- Lower half of the pod that clamps a drone's rotor motor to its arm.
- Datum: the arm tube's axis under the motor's axis; x outwards along the arm, z up.
- Tube: 50 mm, ending at x = 62. A 6 mm upright pin crosses it at x = 54 and ends at z = −36.
- The upper half meets it at z = 0 on a 74 mm radius. M5 screws at (±30, ±34) pass through 8 mm metal sleeves that end at z = −4.
- On rear arms an atomizer's stalk bolts up against z = −60 at (±9.5, ±9.5). Its cable rises at the centre and a 10 mm hose passes at x = 38.
- Three motor leads leave under the tube towards −x; on rear arms, two cable connectors lie on the floor.
- Thrust 260 N upwards; torque 16 N m about z.
- Cooling air must pass; rain must drain.
- 80,000 a year.

Thrust lifts the motor, and the screws pull this half up against the tube, so it carries the full 260 N. It is a ribbed bowl in PA6-GF30 with 2.5 mm walls and a 3.6 mm floor under the stalk.

Ribs 2.2 mm thick cradle the tube at x = ±30 and ±54. Leads and hose need notches in three of them, which leaves about 214 mm² under the tube: 260 / 214 = 1.2 MPa on average.

Nylon creeps under a screw's preload, so the screws tighten on the metal sleeves. Wells 11 mm wide take their heads and washers up to z = −4. A socket holds the cross pin, with a hole below for a drift, which narrows from 4.4 mm to 3.9 mm at its mouth.

The floor has two 34 × 10 mm air slots and 14 mm holes for cable and hose, which act as drains on the front arms. A thin rib wedges the connectors. Ribs, wells and slots draw along z.

The ribs shut off two pockets that these openings don't reach. Without drains of their own, water would stand 4.4 mm deep between x = −54 and −30, and beyond x = 54 it could rise about 25 mm, up to the tube. So drain holes at least 5 mm wide run along z at (−42, 0) and (59, ±9). The outer pocket has two because the pin's socket parts its bottom; they stand clear of the rib, and leave less than a drop in each corner beside it.

CAD program (CadQuery, mm):

```python
"""Lower mount."""

import cadquery as cq

TUBE_D = 50
SIDES = (1, -1)
MOUNT_R, MOUNT_BOTTOM, MOUNT_GAP, WALL = 74, -60, 0.3, 2.5
MOUNT_BOLTS = (60, 68)
CRADLE_RIB, MOUNT_PIN_X, MOUNT_PIN, MOUNT_PIN_TOP = 2.2, 54, (6, 70), 34  # cradles stand at the bolts, and as far to each side as the cross pin
TUBE_OUT = 62
MOUNT_SLEEVE_D = 8
MOUNT_VENT = (34, 10, 4)
WELL_FLOOR, STALK_SEAT, SPRAY_PLUG = -5, 3.6, (15, -27)
LEAD_Y = 41
STALK_SCREWS = (19, 19)
HOSE_X = 38


def grid(across, along):
    return [(i * across / 2, j * along / 2) for i in SIDES for j in SIDES]


def outline(*corners):
    """A polygon; a third number rounds that corner."""
    sketch = cq.Sketch().polygon([corner[:2] for corner in (*corners, corners[0])])
    for x, y, radius in (corner for corner in corners if len(corner) == 3):
        sketch = sketch.reset().vertices(cq.selectors.NearestToPointSelector((x, y, 0))).fillet(radius)
    return sketch.reset()


def rounded(width, height, radius, points):
    return cq.Sketch().push(points).rect(width, height).reset().vertices().fillet(radius).reset()


def posts(points, d, start, end, draft=0):
    """Round bosses, d across at their start."""
    return cq.Workplane("XY", origin=(0, 0, start)).pushPoints(points).circle(d / 2).extrude(end - start, taper=draft)


CENTRE = [(0, 0)]


def mount_body(inset=0):
    floor = MOUNT_BOTTOM + inset * STALK_SEAT / WALL
    profile = outline(
        (0, floor),
        (54 - 0.6 * inset, floor, 9 - inset),
        (MOUNT_R - 2 - inset, inset / 4 - 24, 40 - inset),
        (MOUNT_R - inset, -MOUNT_GAP),
        (0, -MOUNT_GAP),
    )
    return cq.Workplane("XZ").placeSketch(profile).revolve(360, (0, 0, 0), (0, 1, 0))


def mount_half():
    """A bowl with ribs that cradle the tube on both sides of the motor. Metal sleeves take the screws' preload, and a steel pin through the tube the roll."""
    ribs = (
        cq.Workplane("XY", origin=(0, 0, -MOUNT_GAP))
        .pushPoints([(side * x, 0) for x in (MOUNT_BOLTS[0] / 2, MOUNT_PIN_X) for side in SIDES])
        .rect(CRADLE_RIB, 150)
        .extrude(MOUNT_BOTTOM + MOUNT_GAP, taper=-0.5)
        .union(posts(grid(*MOUNT_BOLTS), 15.5, -MOUNT_GAP, MOUNT_BOTTOM, -0.6))
        .union(posts([(MOUNT_PIN_X, 0)], 10.2, -20, MOUNT_BOTTOM, -0.6))
        .intersect(mount_body(1))
    )
    tube = cq.Workplane("YZ", origin=(-90, 0, 0)).circle(TUBE_D / 2).extrude(TUBE_OUT + 90)
    return mount_body().cut(mount_body(WALL)).union(ribs).cut(tube)


LEAD_NOTCH = [(-19, -12), (-17, -50, 5), (17, -50, 5), (19, -12)]
RIB_NOTCH = [(-15, -12), (-14, -52, 5), (14, -52, 5), (15, -12)]

lead_notch = cq.Workplane("YZ", origin=(-90, 0, 0)).placeSketch(outline(*LEAD_NOTCH)).extrude(45)
rib_notch = cq.Workplane("YZ", origin=(-35, 0, 0)).placeSketch(outline(*RIB_NOTCH)).extrude(70)
vents = (
    cq.Workplane("XY", origin=(0, 0, MOUNT_BOTTOM + STALK_SEAT + 1))
    .placeSketch(rounded(*MOUNT_VENT, [(0, side * (LEAD_Y - 3)) for side in SIDES]))
    .extrude(-STALK_SEAT - 1, taper=-1)
)
wedge = (
    cq.Workplane("XY", origin=(0, 0, MOUNT_BOTTOM + STALK_SEAT))
    .placeSketch(rounded(2 * SPRAY_PLUG[0] - 13.2, 2, 0.9, [(0, SPRAY_PLUG[1])]))
    .extrude(20 - STALK_SEAT, taper=0.6)
)

mount = (
    mount_half()
    .cut(posts(grid(*MOUNT_BOLTS), 11, WELL_FLOOR + 1, MOUNT_BOTTOM, -0.6))
    .cut(posts(grid(*MOUNT_BOLTS), MOUNT_SLEEVE_D + 0.1, 0, WELL_FLOOR, -1))
    .cut(posts([(MOUNT_PIN_X, 0)], MOUNT_PIN[0], MOUNT_PIN_TOP - MOUNT_PIN[1], -20, -0.5))
    .cut(posts([(MOUNT_PIN_X, 0)], 4.4, MOUNT_PIN_TOP - MOUNT_PIN[1], MOUNT_BOTTOM, 0.6))  # for a drift
    .cut(lead_notch)  # motor leads
    .cut(rib_notch)  # motor leads and hose
    .cut(vents)  # cooling air
    .cut(posts([*CENTRE, (HOSE_X, 0)], 14, MOUNT_BOTTOM, MOUNT_BOTTOM + STALK_SEAT))  # atomizer's cable and hose; drains on the front arms
    .cut(posts([(-42, 0), (59, 9), (59, -9)], 5, -36, MOUNT_BOTTOM, -0.6))  # drain the pockets that the ribs shut off
    .cut(posts(grid(*STALK_SCREWS), 3.4, MOUNT_BOTTOM, MOUNT_BOTTOM + STALK_SEAT))
    .union(wedge)  # wedges the two Superseal pairs against the bolt wells
)

result = mount
```
